The front end of a 130 mm square servo motor carries the whole motor, about 10 kg, from its mounting face. Stations in mm from that face, positive into the motor.

- Standard face: pilot 110 h7 x 5 ahead of it, four 9 mm holes on 145, on the diagonals. It must lie flat on its neighbour and seal there by a 2 mm O-ring on 96. The neighbour's recess for the pilot is 5.2 deep, which leaves a gap of 0.2 at the pilot's end.
- Shaft seal 30 x 47 x 7, from -4.7 to 2.3.
- Ball bearing 30 x 62 x 16, from 6 to 22. A steel ring, 96 outside, clamps its outer race by four M4 screws on 84, on the diagonals.
- Frame: starts at 16, with a 120 bore, 6 deep. Eight M5 threads on 135, 15° either side of the diagonals. Its ends may be slightly out of round.
- Winding heads begin at 29.
- IP65, 14.34 N m peak, 2,000 pieces yearly.

The shield hangs the motor from four corners, so it needs strength without much metal. A356, poured in a gravity die and heat-treated to T6, gives both; machined faces get 1.1 mm of stock.

A web 5.5 thick joins the rim to a 71 mm bearing hub. Eight ribs, 3 mm wide with 3° of draft, stiffen it, and four bosses on the hub take the M4 threads. The flange is a full square for 12 mm, then takes the motor's fluted section.

The seats for the M5 heads are 5.5 deep, so that the heads stay below the mating face. Hub and bosses end at 21.85, 0.15 short of the bearing, so the clamping ring springs onto the race. The rear spigot is 5.5 long and 0.05 under the frame's bore, to enter it when out of round, and has its own O-ring groove. A groove 1.35 deep in the pilot's end holds the 2 mm ring.

The part in CadQuery (millimetres):

```python
"""Front shield. The standard face of a 130 motor: pilot 110 h7, four holes of 9 on 145."""

import math
import cadquery as cq

MOTOR_AT = 184
FRAME_AT = 200
LEAD = 0.5  # lead-in chamfer
NOOK = -0.4  # radius in a turned corner
SLIP = 0.02  # off a spigot
SHIELD_SLIP = 0.05  # off a shield's spigot, since shrinking pulls the frame's ends out of round
PITCH = {3: 0.5, 4: 0.7, 5: 0.8, 6: 1, 8: 1.25, 10: 1.5}
TAP_DRILL = {3: 2.5, 4: 3.3, 5: 4.2, 6: 5, 8: 6.8, 10: 8.5}
CLEAR = {3: 3.4, 4: 4.5, 5: 5.5, 8: 9}
DRILL_ANGLE = 140
CORD_GROOVE_W = 2
CORD_GROOVE_DEPTH = 1.15
CORD_LAND = 1.5  # from a joint face to the groove
FACE_RING_D = 96
FACE_GROOVE_W = 2.5
FACE_GROOVE_DEPTH = 1.35
B6206 = (30, 62, 16)
LIP_SEAL = (30, 47, 7)
PILOT_D, PILOT_H = 110, 5
DIAGONALS = [45, 135, 225, 315]
MOTOR_PCD = 145
MOTOR, MOTOR_CORNER_R, MOTOR_FLANGE_T = 130, 14, 12
FLUTE_AT, FLUTE_R, FLUTE_EDGE_R = 41, 15, 4
TIE_PCD, TIE_SINK_D = 135, 9.5
TIE_ANGLES = [a + side * 15 for a in DIAGONALS for side in (-1, 1)]
TIE_SINK = 5.5
FRONT_L = FRAME_AT - MOTOR_AT
FRONT_SPIGOT_D = 120
SHIELD_SPIGOT_L = 5.5
POURED_STOCK = 1.1
FLANGE_DRAFT = 2
RIB_DRAFT = 3
RIB_T = 3
CAST_R = 1.5
FRONT_WEB, FRONT_POCKET_D, FRONT_HUB_D, SEAL_BOSS_D, PILOT_INSIDE_D = (-1.5, 4), 112, 71, 54, 89
SEAL_SEAT, SEAL_SHOULDER_D, MOTOR_BEARING_AT, BEARING_RELIEF_D = 2.3, 43, 6, 55
RETAINER_D = 96
RETAINER_PCD = 84
RETAINER_THREAD_L = 9.5
BOSS_D = 10
RETAINER_NIP = 0.15  # hub and bosses stop this short: drawn down onto them, the retainer springs on the outer ring
FRONT_HUB_END = MOTOR_BEARING_AT + B6206[2] - RETAINER_NIP
FRONT_INSIDE = [
    (LIP_SEAL[1], -PILOT_H, LEAD), (LIP_SEAL[1], SEAL_SEAT, NOOK), (SEAL_SHOULDER_D, SEAL_SEAT), (SEAL_SHOULDER_D, MOTOR_BEARING_AT - 1),
    (BEARING_RELIEF_D, MOTOR_BEARING_AT - 1, NOOK), (BEARING_RELIEF_D, MOTOR_BEARING_AT), (B6206[1], MOTOR_BEARING_AT, NOOK), (B6206[1], FRONT_HUB_END, LEAD)]
FRONT_PILOT = [(PILOT_D - SLIP, -PILOT_H, LEAD), (PILOT_D - SLIP, 0, NOOK)]
FRONT_SPIGOT = [(FRONT_SPIGOT_D - SHIELD_SLIP, FRONT_L, NOOK), (FRONT_SPIGOT_D - SHIELD_SLIP, FRONT_L + SHIELD_SPIGOT_L, LEAD)]
FRONT_GROOVE = (FRONT_SPIGOT_D - 2 * CORD_GROOVE_DEPTH, FRONT_L + CORD_LAND, CORD_GROOVE_W)


def tan(degrees):
    return math.tan(math.radians(degrees))


def polar(radius, angle):
    return radius * math.cos(math.radians(angle)), radius * math.sin(math.radians(angle))


def bolt_circle(diameter, angles):
    """Places on a circle."""
    return [polar(diameter / 2, a) for a in angles]


def half_section(outside, inside=None):
    """The section of a turned piece; without an inside it is solid."""
    points = outside + (inside or [(0, outside[0][1]), (0, outside[-1][1])])[::-1]
    corners = [(d / 2, z) for d, z, *_ in points]
    section = cq.Sketch().polygon(corners + corners[:1])
    for d, z, edge in (p for p in points if len(p) == 3):
        section.reset().vertices(cq.selectors.NearestToPointSelector((d / 2, z, 0)))
        if edge > 0:
            section.chamfer(edge)
        else:
            section.fillet(-edge)
    return section.reset()


def ring_section(d0, d1, z0, z1):
    return half_section([(max(d0, d1), z0), (max(d0, d1), z1)], [(min(d0, d1), z0), (min(d0, d1), z1)])


def groove_section(groove, deeper=3):
    d, z, width = groove
    return ring_section(d, d + deeper, z, z + width)


def turned(section):
    """A half section turned about the motor's axis."""
    return cq.Workplane("XZ").placeSketch(section).revolve()


def blind_hole(d, depth, drill, drill_depth):
    """A tapped hole that ends in its drill's point, down from z = 0."""
    steps = [(drill, -drill_depth), (drill, -depth), (d, -depth), (d, 0)]
    return turned(half_section(steps, [(0, -drill_depth - drill / 2 / tan(DRILL_ANGLE / 2)), (0, 0)]))


def drilled_for(thread, depth):
    return depth + 3 * PITCH[thread]


def tapped_hole(thread, depth):
    return blind_hole(thread, depth, TAP_DRILL[thread], drilled_for(thread, depth))


def fluted(inset=0):
    """The motor's section: a square whose corners are fluted to let the mounting screws in."""
    half, flute = MOTOR / 2 - inset, FLUTE_AT - inset
    return (
        cq.Sketch()
        .rect(2 * half, 2 * flute)
        .rect(2 * flute, 2 * half)
        .clean()
        .vertices("not (>X or <X or >Y or <Y)")
        .fillet(FLUTE_R + inset)
        .reset()
        .vertices(">X or <X or >Y or <Y")
        .fillet(FLUTE_EDGE_R - inset)
        .reset()
    )


def front_hub(extra=0):
    """The outline of the bearing's hub with the retainer's four bosses."""
    hub_r, boss_r, nook_r = FRONT_HUB_D / 2 + extra, BOSS_D / 2 + extra, 2 * CAST_R + 1 - extra
    boss_at = RETAINER_PCD / 2
    # centre of the radius between hub and boss, with the boss along x
    nook_y = boss_r + nook_r
    nook_x = math.sqrt((hub_r + nook_r) ** 2 - nook_y ** 2)
    nook_angle = math.degrees(math.atan2(nook_y, nook_x))
    dx, dy = polar(nook_r, 135 - nook_angle / 2)
    middle_x, middle_y = nook_x + dx, nook_y - dy

    def on_boss(x, y, angle):
        return polar(math.hypot(x, y), angle + math.degrees(math.atan2(y, x)))

    outline = cq.Workplane("XY").moveTo(*polar(hub_r, DIAGONALS[0] - nook_angle))
    for a in DIAGONALS:
        outline = (
            outline.threePointArc(on_boss(middle_x, -middle_y, a), on_boss(nook_x, -boss_r, a))
            .lineTo(*on_boss(boss_at, -boss_r, a))
            .threePointArc(on_boss(boss_at + boss_r, 0, a), on_boss(boss_at, boss_r, a))
            .lineTo(*on_boss(nook_x, boss_r, a))
            .threePointArc(on_boss(middle_x, middle_y, a), polar(hub_r, a + nook_angle))
            .threePointArc(polar(hub_r, a + 45), polar(hub_r, a + 90 - nook_angle))
        )
    return outline.close().val()


def room_sections(z, inset=0):
    """The outlines of the rooms at a height, in order around the axis."""
    half_rib = RIB_T / 2 + inset
    rooms = cq.Sketch().circle(FRONT_POCKET_D / 2 - 0.3 - inset).face(front_hub(0.5 + inset), mode="s")
    for angle in (0, 45, 90, 135):
        rooms.rect(2 * FRONT_POCKET_D, 2 * half_rib, angle, mode="s")
    (
        rooms.vertices()
        .filter(lambda v: min(abs(v.X), abs(v.Y), abs(abs(v.X) - abs(v.Y)) / math.sqrt(2)) < half_rib + 0.1)
        .fillet(2 * CAST_R - inset)
        .reset()
    )
    around = sorted(rooms, key=lambda room: math.atan2(room.Center().y, room.Center().x))
    return [room.outerWire().moved(cq.Location((0, 0, z))) for room in around]


def rib_pockets():
    """The rooms between the eight ribs and four bosses of the front shield."""
    mouths = room_sections(FRONT_L)
    floors = room_sections(FRONT_WEB[1], (FRONT_L - FRONT_WEB[1]) * tan(RIB_DRAFT))
    rooms = [cq.Solid.makeLoft([mouth, floor], True) for mouth, floor in zip(mouths, floors)]
    return cq.Workplane(obj=cq.Compound.makeCompound(rooms)).edges("<Z").fillet(CAST_R)


def front_shield_casting():
    """As it leaves the gravity die, which parts on the flange's face."""
    stock = POURED_STOCK
    low, top, hub_top = -PILOT_H - stock, FRONT_L + SHIELD_SPIGOT_L + stock, FRONT_HUB_END + stock
    flange = (
        cq.Workplane("XY", origin=(0, 0, -stock))
        .placeSketch(cq.Sketch().rect(MOTOR, MOTOR).vertices().fillet(MOTOR_CORNER_R).reset())
        .extrude(MOTOR_FLANGE_T + stock, taper=FLANGE_DRAFT)
    )
    body = (
        cq.Workplane("XY", origin=(0, 0, MOTOR_FLANGE_T))
        .placeSketch(fluted((MOTOR_FLANGE_T + stock) * tan(FLANGE_DRAFT)))
        .extrude(FRONT_L - MOTOR_FLANGE_T + stock, taper=FLANGE_DRAFT)
    )
    spigots = [(PILOT_D + 2 * stock, low), (PILOT_D + 2.5 * stock, -stock), (FRONT_SPIGOT_D + 2.5 * stock, FRONT_L), (FRONT_SPIGOT_D + 2 * stock, top)]
    pilot_room = half_section(
        [(PILOT_INSIDE_D + 1, low), (PILOT_INSIDE_D, FRONT_WEB[0], -CAST_R)],
        [(SEAL_BOSS_D - 1, low), (SEAL_BOSS_D, FRONT_WEB[0], -CAST_R)])
    hub = (
        cq.Workplane("XY", origin=(0, 0, FRONT_L))
        .placeSketch(cq.Sketch().face(front_hub(0.3)))
        .extrude(hub_top - FRONT_L, taper=RIB_DRAFT)
    )
    cored = [(LIP_SEAL[1] - 2 * stock, low), (LIP_SEAL[1] - 2.7 * stock, SEAL_SEAT - stock, -CAST_R), (SEAL_SHOULDER_D - 2.6 * stock, SEAL_SEAT - stock),
             (SEAL_SHOULDER_D - 2 * stock, MOTOR_BEARING_AT + stock), (B6206[1] - 3 * stock, MOTOR_BEARING_AT + stock, -CAST_R), (B6206[1] - 2 * stock, hub_top)]
    return (
        flange.union(body)
        .union(turned(half_section(spigots)))
        .cut(turned(pilot_room))
        .cut(turned(half_section([(FRONT_POCKET_D, FRONT_L), (FRONT_POCKET_D + 0.6, top)])))
        .cut(rib_pockets())
        .union(hub)
        .cut(turned(half_section(cored)))
    )


# The casting is heat-treated to T6 before it is turned
spigot_end = FRONT_L + SHIELD_SPIGOT_L
finished = FRONT_PILOT + [(2 * MOTOR, 0), (2 * MOTOR, FRONT_L)] + FRONT_SPIGOT + [(RETAINER_D, spigot_end), (RETAINER_D, FRONT_HUB_END)]
mounting_face = cq.Workplane(cq.Plane(origin=(0, 0, 0), xDir=(1, 0, 0), normal=(0, 0, -1)))
hub_face = cq.Workplane("XY", origin=(0, 0, FRONT_HUB_END))
retainer_hole = tapped_hole(4, RETAINER_THREAD_L).val()

shield = (
    front_shield_casting()
    .intersect(turned(half_section(finished, FRONT_INSIDE)))
    .cut(turned(groove_section(FRONT_GROOVE)))
    .copyWorkplane(mounting_face)
    .pushPoints(bolt_circle(MOTOR_PCD, DIAGONALS))
    .hole(CLEAR[8], FRONT_L)
    .copyWorkplane(mounting_face)
    .pushPoints(bolt_circle(TIE_PCD, TIE_ANGLES))
    .cboreHole(CLEAR[5], TIE_SINK_D, TIE_SINK, FRONT_L)
    .cut(turned(ring_section(FACE_RING_D - FACE_GROOVE_W, FACE_RING_D + FACE_GROOVE_W, -PILOT_H, FACE_GROOVE_DEPTH - PILOT_H)))
    .copyWorkplane(hub_face)
    .pushPoints(bolt_circle(RETAINER_PCD, DIAGONALS))
    .cutEach(lambda loc: retainer_hole.moved(loc), True)
)

result = shield
```
